- Tube of the oil cylinder that drives a grinder's table to and fro.
- Piston: 49.96 mm in diameter and 40 mm long, sealed by an O-ring of 3 mm cord. It must travel 330 mm between the end caps' inner faces.
- End caps: each enters the tube by a spigot 49.96 mm in diameter and 8 mm long, with the same O-ring, which stands out to 50.9 mm before it is squeezed. The tube's ends bear on the caps' shoulders.
- Four M8 tie rods draw the caps together. They run outside the tube, on a 54 mm square about its axis.
- Oil enters and leaves through the caps.
- Pressure: 20 bar in work, 105 bar if the reducing valve ahead of it sticks open.
- Cushions: in the last 12.5 mm at either end of the travel, a 38 mm spear on the piston enters the cap and covers the port. The ring of oil left round it in the tube brakes the table, at a higher pressure than the supply's. The piston rod is 25 mm in diameter.
- Speed up to 61 mm/s, two shifts a day, under the table's covers.
- Yearly need: 60.

A plain tube is enough, because the caps carry the ports and the tie rods hold the ends.

- **Length:** 330 mm of travel, 40 mm of piston and two 8 mm spigots make 386 mm.
- **Bore:** 50 mm, honed, since the piston's O-ring slides along it all day.
- **Wall:** 5 mm. The pressure is highest in the cushion at the rod's end: the supply pushes on the full bore, 1963 mm², and the ring of oil that resists it has only 829 mm². So 20 bar becomes 47 bar, and 105 bar becomes 249 bar. At 47 bar the hoop stress is 4.7 x 25/5 = 24 N/mm²; at 249 bar it is 125 N/mm², well below the yield of S355, 355 N/mm². The outside, 60 mm, passes 4 mm inside the tie rods.
- **Ends:** faced square, so that the caps pull up evenly. Each mouth opens in a cone at 20° to the axis, 1.6 mm long and 51.2 mm wide at the end, so that the O-rings, 50.9 mm across, enter freely and are squeezed little by little. A 1 mm chamfer at 45° would be wide enough too, at 52 mm, but its inner edge can cut them as they are pushed in. The cone's own inner edge is polished round after honing. The cone ends short of the caps' O-ring grooves, which begin 2 mm inside the tube.
- **Process:** drawn tube already has nearly the right form, so only facing, chamfering, honing and polishing the mouths' inner edges remain.

CAD program (OpenSCAD, mm):

```openscad
// Barrel.

$fn = 96;

FREE_TRAVEL = 305;
CUSHION_L = 12.5;
TABLE_TRAVEL = FREE_TRAVEL + 2 * CUSHION_L;
CYLINDER_BORE = 50;
BARREL_D = 60;
PISTON_L = 40;
BORE_START = -430;
BORE_END = BORE_START + PISTON_L + TABLE_TRAVEL;

BORE_L = BORE_END - BORE_START;
bore = CYLINDER_BORE;
d = BARREL_D;
width = BORE_L + 16;
edge = 1;
lead = 1.6;  // length of the cones that lead the O-rings in; the caps' grooves begin at 2
lead_angle = 20;  // to the axis

// A tube along z from the origin; edge chamfers its outer corners, and a cone opens each mouth of its bore.
// The cones' inner edges are polished round after honing.
module tube(d, bore, width, edge, lead, lead_angle) {
    mouth_r = bore / 2 + lead * tan(lead_angle);
    rotate_extrude()
        polygon([
            [mouth_r, 0],
            [d / 2 - edge, 0],
            [d / 2, edge],
            [d / 2, width - edge],
            [d / 2 - edge, width],
            [mouth_r, width],
            [bore / 2, width - lead],
            [bore / 2, lead]
        ]);
}

tube(d, bore, width, edge, lead, lead_angle);
```
